A glass code disc, 64 mm across and 1 mm thick with a 14.04 mm bore, has to be fixed to the spindle of a servo motor's position sensor, and this part joins the two. From the sensor's mounting plane, the stainless spindle has a shoulder at 18 mm and a 5.03 mm tip that ends at 25.5 mm; the disc's front face belongs at 22 mm. A bearing with a 12.5 mm inner ring ends at 17.7 mm and must not be touched, and a circuit board comes within 12.5 mm of the axis. Speeding up the disc takes about 30 N mm; it is centred under a camera before it is fixed, and 20,000 hubs are needed a year.

The disc is only as square as the face it lies on, so bore, spigot and that face are cut in one chucking, from stainless 303 bar. The back is turned after parting. Stainless on a stainless spindle keeps its fit when warm.

The 5 mm bore is pressed on 0.03 mm tight until the hub meets the spindle's shoulder, which sets the disc's height. A fit that tight strains 303 past its yield, so the face needs a check. That leaves 0.3 mm to the bearing, and the front boss is 11.5 mm across, smaller than the inner ring.

A flange 22 mm across and 2 mm thick offers the glass a ring 4 mm wide for glue, and stays 1.5 mm clear of the board. The spigot is 14 mm, so the disc can be nudged 0.02 mm each way under the camera before the glue sets. The bore's front end and the spigot's tip have 0.3 mm chamfers.

The model, in FreeCAD:

```python
"""Disc hub."""

import FreeCAD as App
import Part
from FreeCAD import Vector

SPINDLE_STEP_D = 11.5
HUB_Z = 18
HUB_D = 22
HUB_FLANGE_T = 2
HUB_SPIGOT_D = 14
HUB_END = 25
HUB_BORE = 5
GLASS_Z = 22


def half_section(corners):
    """A face through corners (radius, z), to be revolved."""
    points = [Vector(radius, 0, z) for radius, z in corners]
    return Part.Face(Part.makePolygon(points + points[:1]))


bore, step, spigot = HUB_BORE / 2, SPINDLE_STEP_D / 2, HUB_SPIGOT_D / 2
hub = half_section([(bore + 0.3, HUB_Z), (step, HUB_Z), (step, GLASS_Z - HUB_FLANGE_T), (HUB_D / 2, GLASS_Z - HUB_FLANGE_T), (HUB_D / 2, GLASS_Z), (spigot, GLASS_Z),
                    (spigot, HUB_END - 0.3), (spigot - 0.3, HUB_END), (bore, HUB_END), (bore, HUB_Z + 0.3)]).revolve(Vector(0, 0, 0), Vector(0, 0, 1), 360)

result = hub
Part.show(result)
```
